We need buoyancy in the gaps between the pressure tubes of a flooded hull. Each gap lies between three parallel tubes of 280 mm diameter, whose centres form a triangle with 291 mm sides. Frames close it at both ends, 746.7 mm apart, and the next gaps are filled in the same way. A cable has to be drawn lengthwise through the triangle's centre with its plug on; the plug's sleeve is 30 mm in diameter, and the frames have 36 mm holes there. The block works in sea water at 3000 m, about 30 MPa, and carries only its own lift. It must not press on the tubes. Two sets a year take 12 blocks.

At 30 MPa an ordinary foam collapses, so this is syntactic foam: glass spheres in epoxy, 0.385 g/cm³, which crushes over 45 MPa. It is cast as a long section and cut to length.

The section is the triangle between the tube centres, less three arcs of 140.5 mm radius, which leave 0.5 mm to each tube. The sides stop just short of the lines between the centres, so the three tips end blunt, about 10 mm wide, where the gap is narrowest. A 36 mm channel matches the frames' holes and leaves 9.5 mm of foam to the nearest arc.

At 745.7 mm long, the block has 0.5 mm at each end. Its 3.4 litres lift 3.4 × (1.028 − 0.385) = 2.2 kg.

CAD program (build123d, mm):

```python
"""Core foam."""

import math
from build123d import *

PLATE = 20  # ring frames and bulkheads
TUBE_R = 140
TUBE_HALF = 1140
TUBE_PITCH = 291
RING_COLLAR = 20
PLUG_PASS = 36
BULKHEAD_S = TUBE_HALF + RING_COLLAR  # from the middle
MID_FRAME_S = (BULKHEAD_S + PLATE) / 3  # from the middle to each of two pairs of frames, which leave three equal bays
TRUNK_R = 168
FOAM_PLAY = 0.5
Z = Vector(0, 0, 1)


def sin(a):
    return math.sin(math.radians(a))


def cos(a):
    return math.cos(math.radians(a))


def polar(r, a, z=0):
    return Vector(r * cos(a), r * sin(a), z)


def openings(cut):
    for x, y, d in cut:
        with Locations((x, y)):
            Circle(d / 2, mode=Mode.SUBTRACT)


WEDGE_L = 2 * (MID_FRAME_S - PLATE - FOAM_PLAY)


def core_section(channel):
    """Between three tubes; a trunk cable is drawn through the channel with its plug on."""
    with BuildSketch() as section:
        with Locations((TRUNK_R, 0)):
            RegularPolygon(TRUNK_R - 2, 3, rotation=180)
        openings([(p.X, p.Y, 2 * TUBE_R + 1) for p in (Vector(), polar(TUBE_PITCH, 30), polar(TUBE_PITCH, -30))] + [(TRUNK_R, 0, PLUG_PASS)] * channel)
    return section.sketch


section = core_section(True)
length = WEDGE_L

with BuildPart() as part:
    extrude(section, amount=length, dir=Z)

result = part.part
```
